On the robot's lower arm there is a 6 mm reamed hole, 8 mm deep, that a pin enters when the joint is zeroed. For the rest of its life the hole must be kept free of welding dust. Design its cover.

Taking the hole's centre as datum, the arm has a flat machined face that reaches 24 mm to either side, 9 mm down and 26 mm up. Two M5 threads, 10 mm deep, lie 10 mm above the hole and 8 mm to each side. Nothing loads the cover. The turret passes 44 mm in front of the face. A fitter takes the cover off perhaps once a year, with a hexagon key. One per robot, 300 a year.

Nothing loads this cover, so it can be the cheapest flat piece that shuts the hole: 1.9 mm DC01 sheet, laser-cut, deburred and painted like the arm.

It is 38 × 24 mm. Its lower edge lies 5 mm below the hole's centre, which overlaps the rim by 2 mm and stays on the machined face. The upper edge is 9 mm above the screws, so their 8.5 mm heads sit wholly on the sheet. Two plain 5.5 mm holes take the M5 screws; the loose fit does no harm, as the cover locates nothing. The corners are rounded 2 mm for the fitter's fingers.

The part in FreeCAD (millimetres):

```python
"""Zero plate. The origin is on the arm's shoulder axis, with y up the arm; the centre of the hole that it covers is at (0, 148)."""

import FreeCAD as App
import Part
from FreeCAD import Vector

THIN_SHEET = 1.9
CLEAR = {3: 3.4, 4: 4.5, 5: 5.5, 6: 6.6, 8: 9, 10: 11, 12: 13.5, 16: 18}
ARM_ZERO_SPOTS = [(-8, 158), (8, 158)]
ZERO_PLATE = (-19, 19, 143, 167, 2)


def screw_holes(spots, size, depth):
    return [Part.makeCylinder(CLEAR[size] / 2, depth, Vector(u, v, 0)) for u, v in spots]


u0, u1, v0, v1, r = ZERO_PLATE
thickness = THIN_SHEET
openings = screw_holes(ARM_ZERO_SPOTS, 5, thickness)

piece = Part.makeBox(u1 - u0, v1 - v0, thickness, Vector(u0, v0, 0))
piece = piece.makeFillet(r, [e for e in piece.Edges if e.BoundBox.ZLength > thickness / 2])
for opening in openings:
    piece = piece.cut(opening)

result = piece
Part.show(result)
```
